A swivel nut joins a garden hose to the cast neck of a sprinkler, and this part holds the nut there, free to turn, while carrying the water through. Measured from the neck's end face, the neck has an M18 × 1.5 thread 22.5 mm deep. The nut is 20.5 mm long. Its inner end is a lip 5 mm thick with a 20 mm bore; beyond the lip comes a 27 mm recess, then a G3/4 thread with a 24.3 mm minor diameter, through which the part must pass.

A rubber washer, 26.8 × 16 × 3 mm, lies against the part inside the nut, and a hose end with 10 mm of thread must squeeze it. At 6 bar the hose pulls with 340 N. The joint is always wet, and must be tight and not unscrew with the nut. We need 100,000 a year.

The nut hides the outside once it is in place, so the part has to be tightened from within. I turn it from brass bar and broach a 10 mm hexagon right through, which serves as both key socket and waterway.

A 19.7 mm neck, 5.5 mm long, gives the 5 mm lip 0.5 mm of end play. The flange is 23.8 mm across, so it passes the nut's thread and still overlaps the lip by 1.9 mm all round. Its 3.5 mm thickness puts the washer's outer face 9 mm inside the nut's mouth, and 10 mm of hose thread reaches it with 1 mm to spare.

The M18 end is 20 mm long, with a 2 mm relief so that the shoulder seats on the neck. Anaerobic sealant fills and locks the thread. The relief is the weakest section: 340 N over about 113 mm² is 3 MPa.

CAD program (CadQuery, mm):

```python
"""Tailpiece."""

import math

import cadquery as cq

M18 = (18, 1.5)
NUT_LIP = 5
TAIL_D, TAIL_NECK, TAIL_FLANGE_D, TAIL_FLANGE, TAIL_THREAD, TAIL_KEY = 19.7, NUT_LIP + 0.5, 23.8, 3.5, 20, 10
RELIEF = 2


def turned(*corners):
    """An outline of (radius, z) corners, revolved about z."""
    return cq.Workplane("XZ").polyline(corners).close().revolve(360, (0, 0, 0), (0, 1, 0))


def hexagon(af, start, end):
    return cq.Workplane("XY").workplane(offset=start).polygon(6, af / math.cos(math.pi / 6)).extrude(end - start)


r, bore, face = M18[0] / 2, TAIL_KEY / 2 + 0.1, TAIL_NECK + TAIL_FLANGE
result = turned(
    (bore, -TAIL_THREAD), (r - 1, -TAIL_THREAD), (r, 1 - TAIL_THREAD), (r, -RELIEF), (r - 1, -RELIEF), (r - 1, 0), (TAIL_D / 2, 0),
    (TAIL_D / 2, TAIL_NECK), (TAIL_FLANGE_D / 2, TAIL_NECK), (TAIL_FLANGE_D / 2, face), (bore, face),
).cut(hexagon(TAIL_KEY, -TAIL_THREAD, face))  # takes a hexagon key
```
